Light from a 200 mm square diffuser in a solar cell tester falls about 650 mm to the cell and is weaker toward the edge of the lit field, 100 mm off the axis, so stray light must be turned back there from all four sides. The reflecting faces hang below a steel deck with a 210 mm square opening; from the beam's axis, M4 studs point down from the deck's underside 130 mm out on each side, in pairs 150 mm apart, the nearest hood wall is 158 mm out, and the hood's lower edge is 181 mm below the deck. One such piece serves each side, which makes 600 a year.

Four equal flat mirrors form a square tunnel under the opening. Each is 1 mm sheet of 1050-H14, a nearly pure aluminium that polishes to a bright face; laser cutting and one bend suit 600 a year without tooling.

The reflecting face hangs 117 mm from the axis, 12 mm outside the deck's opening, so it does not cut into the direct beam. At 230 mm wide, each mirror ends 2 mm short of its neighbours' faces, which closes the corners without the sheets touching.

The slant costs about 5% at the field's edge: 1 / (1 + (100 / 650)²)² = 0.95. The 115 mm height is meant to give back about as much. It is an estimate, to be tested by mapping the light.

A 24 mm foot is bent outward, away from the beam, with two 4.5 mm holes for the studs. The bend also keeps the upper edge straight.

The part in FreeCAD (millimetres):

```python
"""Tunnel mirror. The origin is on the deck's underside, 117 mm out from the beam's axis; y points away from the beam, z up."""

import math

import FreeCAD as App
import Part
from FreeCAD import Vector

T2 = 2
CLEAR = {3: 3.4, 4: 4.5, 5: 5.5, 6: 6.6, 8: 9}
MIRROR = (230, 115)
MIRROR_STUDS = (150, 13)


def folded(width, height, t, x):
    """The section of a bent sheet, with its outer corner on the x axis."""
    def at(y, z):
        return Vector(x, y, z)

    def bend(radius):
        """The start, middle and end of an arc about the centre of the bend."""
        d = radius * math.sqrt(0.5)
        return at(2 * t, radius - 2 * t), at(2 * t - d, d - 2 * t), at(2 * t - radius, -2 * t)

    outer = bend(2 * t)
    inner = bend(t)
    return Part.Face(Part.Wire([
        Part.LineSegment(at(width, 0), outer[0]).toShape(),
        Part.Arc(*outer).toShape(),
        Part.LineSegment(outer[2], at(0, -height)).toShape(),
        Part.LineSegment(at(0, -height), at(t, -height)).toShape(),
        Part.LineSegment(at(t, -height), inner[2]).toShape(),
        Part.Arc(*inner[::-1]).toShape(),
        Part.LineSegment(inner[0], at(width, -t)).toShape(),
        Part.LineSegment(at(width, -t), at(width, 0)).toShape(),
    ]))


MIRROR_FIX = [Vector(side * MIRROR_STUDS[0] / 2, MIRROR_STUDS[1], 0) for side in (-1, 1)]

panel = folded(24, MIRROR[1], 1, -MIRROR[0] / 2).extrude(Vector(MIRROR[0], 0, 0))
for place in MIRROR_FIX:
    panel = panel.cut(Part.makeCylinder(CLEAR[4] / 2, T2, place - Vector(0, 0, 1)))

result = panel
Part.show(result)
```
